This piece closes the front of a mobile robot's chassis and lets cooling air in. Measure x forward from the side walls' front edges and z up from the floor plate. The floor's edge runs at x 51 between y ±85, slants back to y ±137.9 at x 13 and goes on to x -18; a deck lies at z 117.3. The walls' outer faces are at y ±136, with M3 threads at x -9, z 23.2 and 93.2. Two fans, 50 x 50 x 10 with M3 threads on a 40 mm square, must blow in past a 60 mm wide laser scanner that stands against the middle of the front. The scanner's lead enters at y 48, z 17, through a notch in a foam seal, 136 wide, 32 high and 10 thick, that is glued behind the middle of the front and stands on the floor. Fingers must not reach the blades. Indoor use, one a year.

For a single piece I want one sheet and no joints, so the nose is a band of 1.9 mm 5052, laser-cut flat with all its openings and then bent four times to follow the floor's edge. It is 117.3 high and fills the gap to the deck. Its ends lap 18 mm over the outside of the walls, where two screws a side hold it.

The scanner blocks the middle, so the fans go behind the two slanting faces, which are 65 mm wide and take a 50 mm fan each. Every grille has nine slots in a circle of 48. At 2.6 mm they keep fingers out, and together they open about 920 mm² a fan.

The scanner's lead passes through a slot 124 wide and 26 high. It is open at the lower edge, so it is cut as part of the outline. The foam seal shuts it from behind and laps its sides and top by 6 mm. Left open, the slot would let the fans' air out again beside the scanner, and fingers in some 40 mm from the blades, near enough to reach them from behind, so the fans mustn't run without the seal. Six 4 mm holes lie near the sides of the front face.

The part in CadQuery (millimetres):

```python
"""Nose. x = 0 lies 80 behind the side walls' front edges, and z = 0 on the floor plate.
The heights of grilles, screws and holes are given from the ground, 66.76 lower; AT_WALLS takes that off."""

import cadquery as cq

SHEET = 1.9
PLATE = 4.76
CLEAR = {2: 2.4, 2.5: 2.9, 3: 3.4, 4: 4.5, 5: 5.5, 6: 6.6}
BODY_Y = 136
FLOOR_Z, MID_TOP = 62, 186
FLOOR_TOP = FLOOR_Z + PLATE
MID_Z = MID_TOP - SHEET
NOSE_X, NOSE_Y, NOSE_CORNER, NOSE_LAP = 131, 85, 93, 62
GRILLE_Z, GRILLE_D, FAN_HOLES = 127, 48, 40
NOSE_HOLE_Y, NOSE_HOLE_Z = 72, (78, 121, 156)
NOSE_SLOT = (62, 26)


def facing(a, b, z):
    """The middle of the upright face from a to b, with z pointing to its right and y up."""
    a, b = cq.Vector(*a), cq.Vector(*b)
    along = (b - a).normalized()
    return cq.Plane((a + b) * 0.5 + cq.Vector(0, 0, z), xDir=along, normal=cq.Vector(along.y, -along.x, 0))


AT_WALLS = FLOOR_TOP
NOSE = [(NOSE_LAP, -BODY_Y - SHEET), (NOSE_CORNER, -BODY_Y - SHEET), (NOSE_X, -NOSE_Y), (NOSE_X, NOSE_Y), (NOSE_CORNER, BODY_Y + SHEET), (NOSE_LAP, BODY_Y + SHEET)]
NOSE_SCREWS = [(71, z - AT_WALLS) for z in (90, 160)]
GRILLES = [facing(*NOSE[1:3], GRILLE_Z - AT_WALLS), facing(*NOSE[3:5], GRILLE_Z - AT_WALLS)]

# the bent sheet, open at the back, top and bottom
nose = (
    cq.Workplane("XY")
    .polyline(NOSE)
    .close()
    .extrude(MID_Z - FLOOR_TOP)
    .edges("|Z and (not <X)")
    .fillet(2 * SHEET)
    .faces("<X or |Z")
    .shell(-SHEET)
)

# screws through both side laps
nose = (
    nose.copyWorkplane(cq.Workplane("XZ", origin=(0, -BODY_Y - SHEET, 0)))
    .pushPoints(NOSE_SCREWS)
    .hole(CLEAR[3])
)

# slot and holes in the front
nose = nose.cut(
    cq.Workplane("XY")
    .box(2 * SHEET, 2 * NOSE_SLOT[0], NOSE_SLOT[1], centered=(True, True, False))
    .translate((NOSE_X - SHEET / 2, 0, 0))
)
nose = (
    nose.copyWorkplane(cq.Workplane("YZ", origin=(NOSE_X, 0, 0)))
    .pushPoints([(y, z - AT_WALLS) for y in (-NOSE_HOLE_Y, NOSE_HOLE_Y) for z in NOSE_HOLE_Z])
    .hole(4, 8)
)

# fan screws and grilles in the slanted faces
for grille in GRILLES:
    nose = (
        nose.copyWorkplane(cq.Workplane(grille))
        .rarray(FAN_HOLES, FAN_HOLES, 2, 2)
        .hole(CLEAR[3], 8)
    )
    slots = cq.Workplane(grille)
    for v in range(-20, 21, 5):
        slots = slots.moveTo(0, v).slot2D(round(2 * ((GRILLE_D / 2) ** 2 - v * v) ** 0.5), 2.6)
    nose = nose.cut(slots.extrude(-SHEET))

result = nose
```
